- Keeps hands and loose cables out of an alternator's belt drive on an engine.
- Datum: crankshaft axis at the face of a steel carrier plate; x toward the alternator, z from the plate toward the engine.
- Belt: 9.7 mm wide, its middle at z = 16. Pulleys: 94 mm across at x = 0, 71 mm at x = 219.
- The alternator shifts 8 mm either way along x to tension the belt.
- The plate's opening for the alternator reaches x = 266.5, and the plate's edge x = 274.
- Four 19 mm spacers stand at x = ±58, y = ±58, between the plate and a ring on the engine, whose face lies at z = 37.
- Beside the alternator's end of the belt, the engine's fuel tank begins at z = 56.
- The belt is a link belt, closed in place from the open crankshaft end.
- Engine vibration and dust; 200 a year.

The belt's edge needs covering along both runs and round the alternator, and a U of flat bar does all three in one piece. I bend S235 bar, 31.75 x 3.175 mm, once through 180° and weld its edge to the plate. The width reaches well past the belt, whose far edge lies at z = 21.

The bend's centreline radius is 50 mm. Its inner face then passes x = 267.4, just outside the plate's opening, and its outer face x = 270.6, just inside the plate's edge, so the weld has metal all the way round. The alternator's pulley keeps 4.9 mm of clearance with the belt at full tension.

Both legs start at x = 72, clear of the spacers. The crankshaft end stays open, and there the belt is closed round its pulley. With the U alone, fingers and cables can reach the crankshaft pulley, where the belt runs in, from the sides, and the alternator's pulley through the 24 mm between the bar and the fuel tank. So I ask the carrier plate's designer for two covers of 1.5 mm S235 sheet, screwed on once the belt is closed. The engine mustn't run without them.

The first is a band 30 mm wide round the outside of the four spacers, open only toward the alternator. It leaves 3.5 mm at the plate and at the ring, for the spacers' welds. Its ends turn in past the spacers and lie on the outside of the legs as far as x = 92, which closes the gap between leg and spacer; to go on, it springs open by 16 mm a side. The second is a lid over the U's free edge from x = 70 to x = 271. It slides on from the alternator's end, with 25 mm tabs folded down outside the legs from x = 100 to x = 215, and its bends hold it 2 mm off the edge.

The edge is too thin to take a screw, so the covers are screwed to the legs from the sides. Each leg has three M4 threads on the middle of its width: at x = 82 for the band, and at x = 120 and 200 for the lid. The screws are 6 mm long, which keeps their tips 4 mm clear of the belt, and threadlocker holds them against the engine's vibration.

The part in CadQuery (millimetres):

```python
"""Belt guard; z = 0 is the middle of the bar's width, 15.9 mm from the plate's face."""

import cadquery as cq

ALT_UP = 219
GUARD_BAR = (31.75, 3.175)
GUARD_R = 50
GUARD_FROM = 72
COVER_SCREW = 4
COVER_SCREWS_X = (82, 120, 200)  # the first for the band round the spacers, the others for the lid

r_out = GUARD_R + GUARD_BAR[1] / 2
r_in = GUARD_R - GUARD_BAR[1] / 2

guard = (
    cq.Workplane("XY", origin=(0, 0, -GUARD_BAR[0] / 2))
    .moveTo(GUARD_FROM, -r_out)
    .lineTo(ALT_UP, -r_out)
    .threePointArc((ALT_UP + r_out, 0), (ALT_UP, r_out))
    .lineTo(GUARD_FROM, r_out)
    .lineTo(GUARD_FROM, r_in)
    .lineTo(ALT_UP, r_in)
    .threePointArc((ALT_UP + r_in, 0), (ALT_UP, -r_in))
    .lineTo(GUARD_FROM, -r_in)
    .close()
    .extrude(GUARD_BAR[0])
)

screws = (  # M4, through both legs
    cq.Workplane("XZ")
    .pushPoints([(x, 0) for x in COVER_SCREWS_X])
    .circle(COVER_SCREW / 2)
    .extrude(1.5 * GUARD_R, both=True)
)

result = guard.cut(screws)
```
